- This pin carries a table-hung ball launcher: it joins the body's two plastic lugs to the bracket that lies on the table.
- Datum: the middle of the joint, along the pin's axis.
- Bracket: glass-filled nylon, from −48.5 to +48.5 mm, with five walls across the axis; the outer ones are 3 mm thick.
- Lugs: ABS, from 49 to 68 mm on either side at their foot. Their faces taper by 1°, so the outer one is at 67.75 mm where the pin passes. Each is hollow and bears on two walls of about 3.5 mm.
- Bores can be made to suit, up to 12 mm.
- The bracket tips slightly in the lugs when the robot is hung up.
- Load: 551 N across the pin while somebody leans on the robot, about 290 N standing.
- Nothing may stick out beyond the lugs. Indoors, handled with damp hands.
- Yearly need: 2,000.

The soft lugs set the diameter, not the pin's strength. Half of 551 N on two 3.5 mm walls gives 275 / (10 × 7) = 3.9 MPa with a 10 mm pin. A 6 mm pin would press with 6.5 MPa, and still with 3.5 MPa on ABS that stays loaded for months.

Bending is mild: 275 N × 11.5 mm, from the lug's middle to the bracket's outer wall, on 98 mm³ gives 32 MPa.

The pin is a plain 135 mm length, so with the bracket midway between the lugs each end stops about 0.25 mm inside the lug's outer face. It is pressed into the bracket's five walls and turns freely in the lugs, so it needs no head, groove or clip. The 0.5 mm chamfers start it into the bores.

As drawn, the pin is too long. The bracket has 0.5 mm of play to either side, and when it is pushed over, one end of the pin sticks out of its lug by about 0.25 mm. The pin must be 1 mm shorter, 134 mm: that end then stays about 0.25 mm inside. The other end keeps 1.8 mm of its full diameter in the lug's outer wall, so it presses with 275 / (10 × 5.3) = 5.2 MPa while somebody leans on the robot and 2.7 MPa standing, still less than a 6 mm pin would.

I turn it from 303 stainless, which cuts easily and needs no coating that the press fit would scrape off.

CAD program (build123d, mm):

```python
"""Bracket pin. Pressed in the bracket's five walls, and free in the body's lugs.

It runs along z from one end at the origin; the brief's datum, its middle, is at z = 67.5.
"""

from build123d import *

LUG_X = 58.5
LUG_W = 19
PIN = 10


def outline(points, radius=0):
    with BuildSketch() as sketch:
        with BuildLine():
            Polyline(*points, close=True)
        make_face()
        if radius:
            fillet(sketch.vertices(), radius)
    return sketch.sketch


def turned(profile, at=Location()):
    """A profile of (radius, height) points, or a sketch of them, revolved about z."""
    sketch = outline(profile) if isinstance(profile, list) else profile
    return at * Solid.revolve(Plane.YZ * sketch.faces()[0], 360, Axis.Z)


PIN_LENGTH = 2 * LUG_X + LUG_W - 1
PIN_PROFILE = [(0, 0), (PIN / 2 - 0.5, 0), (PIN / 2, 0.5), (PIN / 2, PIN_LENGTH - 0.5), (PIN / 2 - 0.5, PIN_LENGTH), (0, PIN_LENGTH)]

with BuildPart() as pin:
    add(turned(PIN_PROFILE))

result = pin.part
```
